- Job: a fixed thread behind a server card, into which a heat sink's sprung screw is turned from the front. The screw's shoulder must stop on it.
- Datum: far face of the backplate's foot, z 0, positive toward the card.
- The foot is 0.8 thick, with a 5.0 hole, countersunk at 90° to 5.6 on the card side. Its far face has a flat 6.8 across in a hollow 1.5 deep.
- Nothing may stand proud of the foot at z 0.8 outside the hole through the card.
- The card lies from z 1.05 to 2.62, with a 4.6 hole; the film before it has a 4.5 hole.
- Screw: M3, 4 long below a 4.0 shoulder, with a 0.3 tip chamfer.
- Pull 16 N, toward the card. It must not turn or drop out.
- Heat sink underside at z 5.67.
- 100,000 a year.

A small round part with a head, in this number, is a job for cold heading. C10C steel heads well and is soft enough to stake; nickel protects it.

The head, 6.7 mm across and 0.6 mm high, bears on the foot's far side and takes the screw's pull. The 5.0 mm shank fills the foot's hole and is knurled against turning. Staking spreads its edge into the countersink, flush with the foot, so the nut can't drop out and nothing stands proud.

The model shows the nut as headed, before staking, with a straight shank 5.0 mm across and 0.93 mm long. Headed with its 5.6 mm edge already spread, it would be 0.6 mm too wide for the foot's hole. The countersink takes 0.74 mm³ of steel, which is 0.13 mm on the 5.8 mm² ledge round the barrel, so the shank starts that much longer than the foot's 0.8 mm.

From there a 4.2 mm barrel passes through film and card with 0.15 mm to spare at the film. It ends at z 3.5, which is 0.88 mm beyond the card, so the screw's shoulder stops on steel and not on the board.

The first 0.7 mm of the bore is opened to 3.1 mm to lead the screw in straight. Below it the thread runs out through the head. The screw fills about 3 mm of that, one thread diameter, and its tip stays inside the nut.

The model, in CadQuery:

```python
"""Boss nut, as headed, before it is staked into the foot; its knurl is not drawn."""

import cadquery as cq

PLATE_T = 0.8
NUT_HEAD_D, NUT_HEAD_H, SINK_THREAD = 6.7, 0.6, 3
NUT_D = 4.2
NUT_L = 3.5
NUT_LEAD = 0.7
SHANK_D, STAKE_SPARE = 5, 0.13  # knurled shank, and the extra length that staking spreads into the countersink
shank_l = PLATE_T + STAKE_SPARE

nut = (
    cq.Workplane("XZ")
    .polyline([
        (0, -NUT_HEAD_H),
        (NUT_HEAD_D / 2, -NUT_HEAD_H),
        (NUT_HEAD_D / 2, 0),
        (SHANK_D / 2, 0),
        (SHANK_D / 2, shank_l),
        (NUT_D / 2, shank_l),
        (NUT_D / 2, NUT_L),
        (0, NUT_L),
    ])
    .close()
    .revolve(360, (0, 0, 0), (0, 1, 0))
    .faces("<Z").edges().fillet(0.2)
    .faces(">Z").workplane(origin=(0, 0, NUT_L))
    .cboreHole(SINK_THREAD, SINK_THREAD + 0.1, NUT_LEAD)
)

result = nut
```
